Air hoses and a sensor lead, 8 mm in diameter at most, come up one side of a mast and must turn down the other without kinking; their centre line may not bend tighter than 30 mm. Five wheels side by side, one of them spare, guide them, each free on a fixed stainless axle of 19.8 mm, in a space 113 mm long between two flat cheeks. The pull of a hose is a few newtons and the wheels only creep round. Cakes pass underneath, so no grease is allowed. That makes 60 wheels a year.

Running dry on steel above food points to acetal, and a round part in these numbers is turned from bar; a mould would not pay at 60 a year.

The wheel is 70 mm in diameter with a half-round groove of 6 mm radius in its rim. The groove's floor is at a radius of 29 mm, so an 8 mm hose bends at about 33 mm, above the limit. The groove is 12 mm wide at the rim: the hose lies in it freely, with three quarters of its thickness below the rim.

Five wheels of 22 mm take 110 of the 113 mm. The 3 mm left over keeps them from binding between the cheeks.

The bore is 20 mm, which gives 0.2 mm of play on the axle, and both its edges have a 0.5 mm lead-in for threading the wheels on. At this load and speed a separate bush would add nothing.

The model, in build123d:

```python
"""Hose sheave."""

from build123d import *

LEAD_IN = 0.5
ROD_D = 20
SHEAVE_D = 70
SHEAVE_W = 22
GROOVE_R = 6
SHEAVE_RIM = [(SHEAVE_D / 2, SHEAVE_W / 2), (SHEAVE_D / 2, -SHEAVE_W / 2)]


def outline(corners, plane=Plane.XY):
    """A polygon whose corners are (x, y) or (x, y, radius)."""
    with BuildSketch(plane, mode=Mode.PRIVATE) as sketch:
        Polygon(*[c[:2] for c in corners], align=None)
        for x, y, r in (c for c in corners if len(c) == 3):
            fillet(sketch.vertices().sort_by_distance((x, y, 0))[0], r)
    return sketch.sketch


def spin(profile, mode=Mode.ADD):
    """Revolves (radius, z) corners about the z axis."""
    revolve(outline(profile, Plane.XZ), Axis.Z, mode=mode)


def eased_bore(d, z0, z1):
    return [(d / 2 + LEAD_IN, z0), (d / 2, z0 + LEAD_IN), (d / 2, z1 - LEAD_IN), (d / 2 + LEAD_IN, z1)]


with BuildPart() as part:
    spin(SHEAVE_RIM + eased_bore(ROD_D, -SHEAVE_W / 2, SHEAVE_W / 2))
    Torus(SHEAVE_D / 2, GROOVE_R, mode=Mode.SUBTRACT)

result = part.part
```
